- The only contact between a walking robot and the floor. It must grip at any lean of the leg and soften each step.
- It fits over the end of a plastic foot socket. Datum: the foot's centre point, with the socket's axis upwards.
- The socket's core is 38 mm in diameter with a hemispherical end centred on the datum. It runs straight up to a flange 23 mm above, which reaches 23.5 mm radius.
- Landings of 450 N, from any side of the lower half, many thousands of times.
- Smooth, dry indoor floors; marks and wear are expected, so it will be replaced.
- 100 a year.

The leg meets the floor at changing angles, so the sole is a sphere about the foot's centre: the contact height then stays the same however the leg leans. At 62 mm across it leaves 12 mm of rubber between floor and core, equally thick all over the lower half because the cavity ends in a hemisphere too.

Above the sphere the outside runs out to the flange's 23.5 mm radius, so the rim is about 4.4 mm thick and has a flat face to seat on. The cavity is 38.1 mm, which leaves 0.05 mm all round for adhesive.

Natural rubber grips smooth floors and stands repeated impact. It is pressed in a mould that parts through the ball's axis, round a core drawn out of the neck. This is a small, simple tool, worth having even for 100 pieces.

Grooves 0.7 mm wide and deep, every 2.6 mm, form the tread. A few fine meridian lines cross them.

The model, in CadQuery:

```python
"""Foot ball."""

import math
import cadquery as cq


def polar(r, angle):
    return (r * math.cos(math.radians(angle)), r * math.sin(math.radians(angle)))


BALL_R = 31
COLLAR_R = 23.5
COLLAR_Z = 23
CORE_R = 19
TREAD_PITCH = 2.6
TREAD = 0.7
BALL_BORE = 2 * CORE_R + 0.1
BALL_SEAM, BALL_SEAMS = 0.5, [(0, 4.8, COLLAR_Z), (65, -BALL_R, -0.4), (-65, -BALL_R, -0.4)]  # fine meridians: angle, from and to


def ball_section(inset):
    """Half the ball's section: an arc and its tangent up to the collar."""
    r, collar = BALL_R - inset, COLLAR_R - inset
    tangent = math.degrees(math.atan2(COLLAR_Z, collar) - math.acos(r / math.hypot(collar, COLLAR_Z)))
    return (
        cq.Workplane("XZ")
        .moveTo(0, -r)
        .threePointArc(polar(r, (tangent - 90) / 2), polar(r, tangent))
        .lineTo(collar, COLLAR_Z)
        .lineTo(0, COLLAR_Z)
        .close()
    )


treads = (
    cq.Workplane("XZ")
    .pushPoints([(BALL_R, COLLAR_Z - k * TREAD_PITCH) for k in range(1, 20)])
    .rect(1.5 * BALL_R, TREAD)
    .revolve(360, (0, 0), (0, 1))
    .cut(ball_section(TREAD).revolve(360, (0, 0), (0, 1)))
)
bore = (
    cq.Workplane("XZ")
    .moveTo(0, -BALL_BORE / 2)
    .threePointArc(polar(BALL_BORE / 2, -45), (BALL_BORE / 2, 0))
    .lineTo(BALL_BORE / 2, 2 * BALL_R)
    .lineTo(0, 2 * BALL_R)
    .close()
    .revolve(360, (0, 0), (0, 1))
)
ball = ball_section(0).revolve(360, (0, 0), (0, 1)).cut(treads).cut(bore)

for angle, low, high in BALL_SEAMS:
    seam = (
        cq.Workplane("XZ")
        .polyline([(1, low), (BALL_R + 1, low), (BALL_R + 1, high), (1, high)])
        .close()
        .extrude(BALL_SEAM / 2, both=True)
        .cut(ball_section(BALL_SEAM).extrude(BALL_SEAM, both=True))
    )
    ball = ball.cut(seam.rotate((0, 0, 0), (0, 0, 1), angle))

result = ball
```
